- Joins the upper half of a robot's cabinet to its chassis plate, so that the upper half lifts off in one piece.
- Datum: middle of the chassis plate, x to the rear. The plate is 9.5 mm thick and may be tapped for M6.
- On top stand four corner posts with M6 threads in their lower ends, at x = -310 and x = 308.6, y = ±245 mm.
- Inner faces of the walls: x = -328.5 and y = ±263.5 mm. The rear wall leans inward by 10° and stands at x = 328.5 at plate level. The corners are round, radius 38.5 mm.
- Four belt pulleys, 81 mm across, turn at x = ±240, y = ±175 mm, from 4 mm above the plate. Electrics fill the middle out to y = ±215 mm.
- The robot's arm stands on the upper half and puts up to 200 N m of tilting moment into it.
- Quantity: one a year.

The pulleys and electrics leave only a border free, so this is a flat ring. It is laser-cut from 6.35 mm 6061 plate, with its post holes drilled and countersunk afterwards.

The outside follows the walls with 0.1 mm to spare. At the rear it stops where the leaning wall passes the ring's top face. The opening is 580 × 450 mm with 50 mm corners. Each corner is concentric with a pulley and leaves it 9 mm all round. What remains is a border 37 to 38 mm wide.

The posts are screwed on from below before the ring goes down. Their M6 heads must lie flush on the chassis plate, so they are countersunk; the 6.35 mm leave about 3 mm under the cone.

Six M6 screws from above hold the ring to the chassis, four along the sides and one at each end. Across the 480 mm between the side rows, 200 N m is about 420 N, little for two screws a side.

CAD program (CadQuery, mm):

```python
"""Cabinet frame. z = 0 is the floor, 318 mm below the top of the chassis plate."""

import math
import cadquery as cq

CLEAR = {1.6: 1.8, 2: 2.4, 2.5: 2.9, 3: 3.4, 4: 4.5, 5: 5.5, 6: 6.6, 8: 9}
LENGTH, WIDTH, CORNER = 660, 530, 40
SHEET = 1.52
WAIST_Z = 318
FRAME_T = 6.35
LEAN = 10  # of the rear wall
POST_SCREW = 20
FRAME_SCREWS = [(x, side * 240) for x in (-150, 150) for side in (-1, 1)] + [(side * 302, 0) for side in (-1, 1)]
WHEEL_AT = [(i * 240, j * 175) for i in (-1, 1) for j in (-1, 1)]  # axes of the belt pulleys
BOTH = (-1, 1)

SLOPE = math.tan(math.radians(LEAN))
POST_X, POST_Y = LENGTH / 2 - CORNER, WIDTH / 2 - CORNER  # centres of the corners
UPPER_POST_Z = WAIST_Z + FRAME_T


def rear_x(z, inward=0):
    """Where the leaning wall, or a plane so far inside it, passes the height z."""
    return LENGTH / 2 - (z - WAIST_Z) * SLOPE - inward / math.cos(math.radians(LEAN))


def rounded_plate(length, width, radius, x=0):
    return (
        cq.Workplane("XY", origin=(x, 0, WAIST_Z))
        .rect(length, width)
        .extrude(FRAME_T)
        .edges("|Z")
        .fillet(radius)
    )


def plan(rear):
    """The plate inside the panels."""
    front = SHEET - LENGTH / 2
    return rounded_plate(rear - front - 0.2, WIDTH - 2 * SHEET - 0.2, CORNER - SHEET, (front + rear) / 2)


def post_screws():
    front, rear = -(POST_X + POST_SCREW), rear_x(UPPER_POST_Z, CORNER - POST_SCREW)
    return [(x, j * (POST_Y + POST_SCREW)) for x in (front, rear) for j in BOTH]


def make_cabinet_frame():
    opening = rounded_plate(*(2 * (size + 50) for size in WHEEL_AT[-1]), 50)  # round the steering pulleys
    return (
        plan(rear_x(UPPER_POST_Z, SHEET))
        .cut(opening)
        .faces("<Z")
        .workplane(origin=(0, 0, WAIST_Z))
        .pushPoints(post_screws())
        .cskHole(CLEAR[6], 2.24 * 6, 90)
        .faces(">Z")
        .workplane(origin=(0, 0, UPPER_POST_Z))
        .pushPoints(FRAME_SCREWS)
        .hole(CLEAR[6])
    )


result = make_cabinet_frame()
```
